This part closes the magnetic circuit across the three limbs of a 50 Hz three-phase choke, at top or bottom. Take the middle of the face that meets the limbs as datum.

- Limbs: 50 mm wide, 81.3 mm deep, centred at x = -100, 0 and 100. Each brings 3.7 mWb peak at rated current and 1.6 times that in short overloads; the three sum to zero.
- Three M10 bolts in insulating tubes of 13 mm outside diameter run front to rear, 25 mm behind the datum face, at the same x. Each pulls 12.5 kN.
- Tie bars, 30 mm wide and 2 mm thick, lie front and rear of each limb with their inner faces 82 mm apart. They end 15 mm past the bolt axes.
- Flat clamp plates press front and rear, and must bear on bars and yoke together.
- An earth strap runs 26 mm beyond the bolt axes.

We need 4,000 a year.

Alternating flux calls for thin sheet, and here it runs lengthwise. So I stack 0.35 mm grain-oriented strips, 250 x 50 mm, with the grain along the length. They are pierced and cut in dies and held by the clamp bolts.

The height matches the limb's 50 mm. The worst section is at the middle hole, which passes 0.87 of one limb's flux through 36.5 x 82 mm: about 1.06 T at rated current and 1.7 T at 1.6 times.

Holes of 13.5 mm clear the tubes. The stack is 86 mm deep, which is the measure over the tie bars, and the outer 2 mm of sheets on each side are notched for them. The notches are 31 mm wide, open toward the limbs, and end 15.5 mm past the bolt axes. Bars and sheets then lie flush under the clamps. Only the outer sheets are notched; the rest stay plain pierced rectangles.

The model, in build123d:

```python
"""Yoke, limb face up. The origin is its centre, on the middle bolt's axis, 25 mm below the brief's datum."""

from build123d import *

LIMB = 50  # width of a limb, height of a yoke
STACK = 82
PITCH = 100
CORE_L = 2 * PITCH + LIMB
LIMB_X = (-PITCH, 0, PITCH)
TIE_W = 30
TIE_T = 2
RECESS_W = TIE_W + 1  # the yokes' outer sheets are notched for the tie bars, so that the clamps lie flat
PLATE_Y = STACK / 2 + TIE_T
BOLT_HOLE = 13.5
UP = (Align.CENTER, Align.CENTER, Align.MIN)

with BuildPart() as yoke:
    with BuildSketch(Plane.XZ):
        Rectangle(CORE_L, LIMB)
        with Locations([(x, 0) for x in LIMB_X]):
            Circle(BOLT_HOLE / 2, mode=Mode.SUBTRACT)
    extrude(amount=PLATE_Y, both=True)
    with GridLocations(PITCH, STACK + TIE_T, len(LIMB_X), 2), Locations((0, 0, -RECESS_W / 2)):
        Box(RECESS_W, TIE_T, LIMB, align=UP, mode=Mode.SUBTRACT)

result = yoke.part
```
